A rover's battery, 200 x 110 x 70 mm and 2.3 kg, must sit firmly on the sheet floor of the body through 20° slopes and jolts of about 3 g, yet lift out upward for exchange. The floor has four holes for M3 screws, put in from below, 85 mm to each side of the battery's centre and 40 mm ahead of and behind it. Two 20 mm wide straps, 1.2 mm thick, go right round battery and holder from front to back, 55 mm either side of the centre, and mustn't lift the holder off the floor. Only one is wanted.

A 3 g jolt is 2.3 x 9.81 x 3 = 68 N. The straps tie the pack to the cradle and not to the floor, so an upward jolt goes on through the cradle into its four screws, 68 / 4 = 17 N each, which is little for an M3 insert in PETG. The walls only have to keep the pack from sliding, so a shallow printed PETG tray will do.

The pocket is 201 x 111 mm, 0.5 mm of play a side, with 3 mm walls that reach 19 mm up the battery. Most of the pack stands free to grip.

The floor is 9 mm thick because of the screws. They come from below into brass inserts, and their 7 mm deep holes leave 2 mm closed under the battery. Two channels in the underside, 22 mm wide and 2 mm deep, let the straps pass while the cradle lies flat.

Between the channels the floor carries little, so a 74 x 86 mm opening saves plastic and printing time.

The part in CadQuery (millimetres):

```python
"""Battery cradle."""

import cadquery as cq

INSERT_D, INSERT_L = 4, 6
BATTERY = (200, 110, 70)
CRADLE_FLOOR = 9
CRADLE_H = 28
CRADLE_WALL = 3
STRAP_X = 55
STRAP_W = 20
CRADLE_SCREWS = [(x, y) for x in (-85, 85) for y in (-40, 40)]
BASE = (True, True, False)

cradle = (
    cq.Workplane("XY")
    .box(BATTERY[0] + 2 * CRADLE_WALL + 1, BATTERY[1] + 2 * CRADLE_WALL + 1, CRADLE_H, centered=BASE)
    .edges("|Z")
    .fillet(6)
)
pocket = (
    cq.Workplane("XY", origin=(0, 0, CRADLE_FLOOR))
    .box(BATTERY[0] + 1, BATTERY[1] + 1, CRADLE_H, centered=BASE)
    .edges("|Z")
    .fillet(3)
)
window = (
    cq.Workplane("XY")
    .box(2 * STRAP_X - STRAP_W - 16, BATTERY[1] - 24, CRADLE_FLOOR, centered=BASE)
    .edges("|Z")
    .fillet(8)
)
straps = (
    cq.Workplane("XY")
    .pushPoints([(STRAP_X, 0), (-STRAP_X, 0)])
    .box(STRAP_W + 2, 2 * BATTERY[1], 2, centered=BASE)  # the straps pass under it
)
screws = cq.Workplane("XY").pushPoints(CRADLE_SCREWS).circle(INSERT_D / 2).extrude(INSERT_L + 1)

result = cradle.cut(pocket).cut(window).cut(straps).cut(screws)
```
